Two fans stand side by side across a flat power supply case. Between each outer fan and the case wall is a gap through which air would circle back to the inlet side. This part closes it.

- Gap: 9 mm wide, 8.2 where a flange lines the wall, from 1.4 to 40.2 mm above the case's underside, and 28 mm long along the air.
- Wires up to 3 mm thick run through the gap in one upright row, 4.3 mm from the fan, between 14 and 23 mm above the underside. They are already connected at both ends when the part goes in, from below.
- Afterwards the case's lower shell is pushed up from below, and the edge of its wall passes the part's outer side. The shell then slides 7.5 mm toward the supply's front, its wall rubbing along that side.
- One shape must serve both sides.
- Air up to 60 °C; flame class V0.
- Two per supply, 40,000 a year.

Foam seals against fan, wall and wires without close tolerances, so the baffle is flame-retardant sponge, cut flat on a steel-rule die.

It is cut 11.2 mm wide for the 9 mm gap, a squeeze of a fifth and a little more at the flange, and 39.8 mm high for 38.8. Friction and a little glue on the fan's side hold it.

The wires can't be threaded through a hole, since both ends are connected. A plain cut without width, open at the top, lets the baffle be pushed up over them, one half on either side. It ends 12.3 mm above the case's underside, below the lowest wire, and leaves 6 mm of foam on the fan's side and 5.2 on the wall's. One straight rule in the die makes it; the program draws it 0.1 mm wide only so that it shows.

A 3.5 mm slot, wide enough for the thickest wire, doesn't close the gap: beside it only 7.7 mm of foam stands in the 9 mm, so above the wires a slit of up to 1.3 mm stays open for some 17 mm, up to the case's top. With the plain cut the full 11.2 mm of foam closes above the wires and gives way around them, to 6 mm beside the thickest. The cut's lips are left sharp, so that they meet right up to the top.

The lower outer corner is cut off by 4 mm, so that the rising edge of the shell's wall slides past and squeezes the foam instead of catching it. The sheet is 7 mm thick. Turned half round, the same piece fits the other side.

CAD program (CadQuery, mm):

```python
"""Air baffle. X runs outward from the supply's middle (fan's side at 40.2, case wall at 49.2), Y up from the case's underside."""

import cadquery as cq

CASE_H = 41
BAFFLE_T = 7
BAFFLE_LEAD = 4
WIRE_WAY, WIRE_WAY_Y, WIRE_WAY_Z = 0.1, 44.5, 12.3  # a plain cut, pushed over the wires once they are laid; it has a width only so that it shows
BAFFLE_Y, BAFFLE_Z = (38.5, 49.7), (0.9, 40.7)  # as cut: fan and wall squeeze it by a fifth
mid = lambda pair: (pair[0] + pair[1]) / 2
span = lambda pair: pair[1] - pair[0]


wire_way = (
    cq.Workplane("XY")
    .center(WIRE_WAY_Y, CASE_H)
    .rect(WIRE_WAY, 2 * (CASE_H - WIRE_WAY_Z))
    .extrude(BAFFLE_T, both=True)
)

baffle = (
    cq.Workplane("XY")
    .center(mid(BAFFLE_Y), mid(BAFFLE_Z))
    .rect(span(BAFFLE_Y), span(BAFFLE_Z))
    .extrude(BAFFLE_T / 2, both=True)
    .edges("|Z").edges(">X").edges("<Y")
    .chamfer(BAFFLE_LEAD)  # the base's wall rides up here
    .cut(wire_way)
    .edges("|Z")
    .filter(lambda e: abs(e.Center().x - WIRE_WAY_Y) > WIRE_WAY)  # the cut's own edges stay sharp
    .fillet(1)
)

result = baffle
```
